This part closes the underside of a survey drone's centre wing, between two booms. Distances run aft from the leading edge and sideways from the middle.

- Chord 360 mm; the wing's ends are at ±495 mm.
- The lower surface is a Bezier curve. Its control points lie 0, 0, 72, 216 and 360 mm aft, and 0.1, 19.9, 20.1, 8.6 and 1.1 mm below the chord plane.
- Ribs at ±82, ±220, ±360 and the ends stand 1.17 mm inside that surface, bond included.
- The upper skin meets it at nose and trailing edge.
- Four 14 mm bosses pass down through it at 46 and 276 aft, ±82 sideways.
- A plug holder's boss, 59 × 48 mm with 3.5 mm corners, passes through at 185 aft, in the middle.
- Lift at 3 g averages 1.3 kPa over the wing.
- -10 to 45 °C; 60 a year.

The surface must be true on the outside and light, and ribs already support it at 164 mm or less. I form it from 1 mm polycarbonate in a hollow mould, so that the outer face lies on the mould and any variation in the sheet falls inside. At 60 a year a one-sided mould is all the tooling it needs.

The skin runs from the parting at the nose to the parting at the trailing edge. There it ends as a land of full sheet thickness for bonding to the upper skin. It is 989.4 mm long, which leaves a 0.3 mm seam at each end.

The router cuts four 16 mm holes, 1 mm clear of the bosses all round, so the bosses and not the skin carry the wing's screws. The plug window is 60 × 49 mm, 0.5 mm clear on every side. The holder's flange can be bonded behind it.

The model, in CadQuery:

```python
"""Centre bottom skin."""

import cadquery as cq

SKIN = 1
BOND = 0.09  # half of the bond line between two skins
SEAM = 0.3  # between a skin's end and its neighbour
EDGE = SKIN  # half the thickness of a trailing edge
LOWER = ((0, 0), (0, 0.055), (0.2, 0.055), (0.6, 0.022), (1, 0))
ROOT_CHORD = 360
BOOM_Y = 540
SADDLE_HALF = 45
CENTRE_HALF = BOOM_Y - SADDLE_HALF
WIRE_X = -185
SEAT_Y = 82
SEAT_X = (-46, -276)
SEAT_BOSS_D = 14
FEED_BOSS = (59, 48, 3.5)
CUT_DEPTH = 60


def between(pair, share):
    return pair[0] + (pair[1] - pair[0]) * share


def bezier(net, t):
    while len(net) > 1:
        net = [between(pair, t) for pair in zip(net, net[1:])]
    return net[0]


def foil_side(shape, chord, inset=0.0):
    """The lower side of an aerofoil, nose at the origin: points and end tangents, inset inside the outline."""
    net = [cq.Vector(-u * chord, -(v * chord + BOND + EDGE * u)) for u, v in shape]
    slopes = [b - a for a, b in zip(net, net[1:])]
    end, low, high = inset - chord, 0.0, 1.0
    for _ in range(30):
        middle = (low + high) / 2
        if bezier(net, middle).x > end:
            low = middle
        else:
            high = middle
    points = []
    for t in (high * k / 12 for k in range(13)):
        way = bezier(slopes, t).normalized()
        points.append(bezier(net, t) + cq.Vector(way.y, -way.x) * inset)
    points[0], points[-1] = cq.Vector(-inset, -BOND), cq.Vector(end, points[-1].y)
    ways = [bezier(slopes, t) * (high * (len(net) - 1)) for t in (0, high)]
    ways[0] *= 1 - inset * 0.75 * -net[2].x / slopes[0].y ** 2  # the nose's radius shrinks by the inset
    return points, ways


def centre_skin(shape, chord):
    """One skin, from the parting at the nose to the parting at the trailing edge."""
    half = CENTRE_HALF - SEAM
    outer, outer_ways = foil_side(shape, chord)
    inner, inner_ways = foil_side(shape, chord, SKIN)
    parameters = [k / 12 for k in range(13)]
    return (
        cq.Workplane("XZ", origin=(0, half, 0))
        .spline(outer, tangents=outer_ways, parameters=parameters, scale=False)
        .lineTo(-chord, -BOND)
        .lineTo(SKIN - chord, -BOND)
        .lineTo(inner[-1].x, inner[-1].y)
        .spline(
            inner[::-1],
            tangents=[way * -1 for way in reversed(inner_ways)],
            parameters=parameters,
            scale=False,
        )
        .close()
        .extrude(2 * half)
    )


SEATS = [(x, side * SEAT_Y) for x in SEAT_X for side in (1, -1)]
FEED_WINDOW = (FEED_BOSS[0] + 1, FEED_BOSS[1] + 1, FEED_BOSS[2] + 0.5)

seats = cq.Workplane("XY").pushPoints(SEATS).circle(SEAT_BOSS_D / 2 + 1).extrude(-CUT_DEPTH)
window = (
    cq.Workplane("XY", origin=(WIRE_X, 0, -CUT_DEPTH))
    .box(FEED_WINDOW[0], FEED_WINDOW[1], CUT_DEPTH, centered=(True, True, False))
    .edges("|Z")
    .fillet(FEED_WINDOW[2])
)

result = centre_skin(LOWER, ROOT_CHORD).cut(seats).cut(window)
```
